- Lid of the housing round a vertical axis; it also holds the upper edge of the housing's rear plate.
- Datum: the axis body's top face z = 0, its middle x = 0, its rear face y = 0, y to the rear.
- The body offers M4 threads, pointing up, at x = ±37, y = -7.
- A sheet cover wraps front and sides. Its inner faces are at x = ±44.5 and y = -65.5, with inside corners of 12 mm radius. It slides on from the front.
- The rear plate's inner face is at y = 87. Its M3 screws come from behind at x = ±30, z = 3.
- The rear plate carries the end of a drag chain; allow 10 N.
- The housing moves sideways at 800 mm/s, indoors. 600 a year.

The rear screws enter the lid's edge, so its thickness has to hold a thread. I make it 6 mm, which puts an M3 hole in the middle with 1.5 mm of metal above and below. Thin sheet would need a folded flange there.

6061-T6 plate is laser-cut to shape. The countersinks and the two edge holes are then made in a jig, and the lid is anodised.

It stands 0.2 mm inside the cover at front and sides, so the cover slides past without scraping. The front corners repeat the cover's 12 mm radius. The rear edge touches the rear plate, and its screws draw them together.

Two countersunk M4 screws hold it to the body and leave the top flush. The lid reaches 87 mm behind the body, but the load there is only 10 N.

The model, in build123d:

```python
"""Z cap. x and y are the brief's; the body's top face, z = 0 in the brief, lies at z = 218 here."""

import math
from dataclasses import dataclass
from functools import cache
from build123d import *

BOTH = (-1, 1)
UP = (0, 0, 1)
BACK = (0, 1, 0)
PITCH = {3: 0.5, 4: 0.7, 5: 0.8, 6: 1.0, 8: 1.25, 16: 2.0}
CLEARANCE = {3: 3.4, 4: 4.5, 5: 5.5, 6: 6.6, 8: 9.0}
COUNTERBORE = {3: 6.5, 4: 8.0, 5: 10.0, 6: 11.0, 8: 15.0}
COUNTERSINK = 2.24  # times the thread, ISO 10642
DRILL_POINT = 140
Z_W = 89
Z_T = 14
Z_TOP = 218
Z_COVER_T = 1.5
Z_COVER_R = 12
Z_COVER_FRONT = -67
Z_COVER_REAR = 88.5
Z_CAP_T = 6


def facing(point, way):
    return Plane(point, z_dir=way).location


def point_of(frame, *point):
    return tuple(round(v, 3) for v in (frame * Pos(*point)).position)


def way_of(frame, way):
    return tuple(round(b - a, 4) for a, b in zip(frame.position, (frame * Pos(*way)).position))


def outline(points):
    """A polygon as a face in the XY plane; a third number rounds that corner."""
    with BuildSketch() as sketch:
        Polygon(*[p[:2] for p in points], align=None)
        for x, y, radius in (p for p in points if len(p) == 3):
            fillet(sketch.vertices().sort_by_distance((x, y, 0))[0], radius)
    face = sketch.face()
    return face if face.normal_at().Z > 0 else -face


def prism(points, depth, plane=Plane.XY, mode=Mode.ADD):
    extrude(plane * outline(points), amount=depth, dir=plane.z_dir, mode=mode)


def mirrored(half):
    """A whole outline from its right half."""
    return [*half, *[(-p[0], *p[1:]) for p in reversed(half)]]


def turned(points, mode=Mode.ADD):
    """A body of revolution about Z, from (radius, z) corners."""
    revolve(Plane.XZ * outline(points), Axis.Z, mode=mode)


def level(z):
    return Plane.XY.offset(z)


@dataclass
class Screws:
    """A pattern of like screws. points: where the heads bear; grip: what they clamp; sunk: depth of the counterbore."""

    head: str
    d: int
    length: float
    grip: float
    up: tuple
    points: list
    sunk: float = 0
    locked: bool = False

    @property
    def name(self):
        return f"{self.head} screw {'M' * (self.d in PITCH)}{self.d}x{self.length}" + " with thread lock" * self.locked

    def seen_from(self, frame, sunk=None):
        return Screws(self.head, self.d, self.length, self.grip, way_of(frame, self.up),
            [point_of(frame, *p) for p in self.points], self.sunk if sunk is None else sunk)

    def threads(self, depth):
        """The tapped holes that a bought part has for these screws."""
        return [thread(False, self.d, Vector(p) - Vector(self.up) * self.grip, Vector(p) - Vector(self.up) * (self.grip + depth)) for p in self.points]


def thread(male, d, start, end, pitch=None):
    return {"male": male, "d": d, "pitch": pitch or PITCH[d], "from": [round(v, 3) for v in start], "to": [round(v, 3) for v in end]}


@cache
def hole_form(*corners):
    with BuildPart() as form:
        turned([(0, corners[0][1]), *corners, *([(0, corners[-1][1])] if corners[-1][0] else [])])
    return form.part


def sink(form, screws):
    with Locations(*[facing(p, screws.up) for p in screws.points]):
        add(form, mode=Mode.SUBTRACT)


def clearance(*patterns):
    """Clearance holes, with their counterbores or countersinks."""
    for s in patterns:
        r, rim = CLEARANCE[s.d] / 2, COUNTERSINK * s.d / 2
        mouth = [(rim, 0), (r, r - rim)] if s.head == "Countersunk" else [(COUNTERBORE[s.d] / 2, s.sunk), (COUNTERBORE[s.d] / 2, 0), (r, 0)] if s.sunk else [(r, 0)]
        sink(hole_form(*mouth, (r, -s.grip)), s)


def blind_form(d, top, engaged):
    """A blind tapped hole: thread, the drilled room under it, and the drill's point."""
    depth = math.ceil(engaged + 1.5 * PITCH[d])
    drilled, core = depth + math.ceil(4 * PITCH[d]) / 2 + 0.5, round(d - PITCH[d], 1) / 2
    return hole_form((d / 2, top), (d / 2, top - depth), (core, top - depth), (core, top - drilled),
        (0, top - drilled - core / math.tan(math.radians(DRILL_POINT / 2))))


def tapped(*patterns, through=0):
    """Tapped holes: blind, or through a wall of that thickness."""
    for s in patterns:
        sink(hole_form((s.d / 2, -s.grip), (s.d / 2, -s.grip - through)) if through else blind_form(s.d, -s.grip, s.length - s.grip), s)


Z_CAP_SCREWS = Screws("Countersunk", 4, 12, Z_CAP_T, UP, [(k * 37, -Z_T / 2, Z_TOP + Z_CAP_T) for k in BOTH])
Z_REAR_TOP_SCREWS = Screws("Button", 3, 8, Z_COVER_T, BACK, [(k * 30, Z_COVER_REAR, Z_TOP + Z_CAP_T / 2) for k in BOTH])


@cache
def make_z_cap():
    x, front, rear = Z_W / 2 - 0.2, Z_COVER_FRONT + Z_COVER_T + 0.2, Z_COVER_REAR - Z_COVER_T
    with BuildPart() as cap:
        prism(mirrored([(x, front, Z_COVER_R), (x, rear)]), Z_CAP_T, level(Z_TOP))
        clearance(Z_CAP_SCREWS)
        tapped(Z_REAR_TOP_SCREWS)
    return cap.part


result = make_z_cap()
```
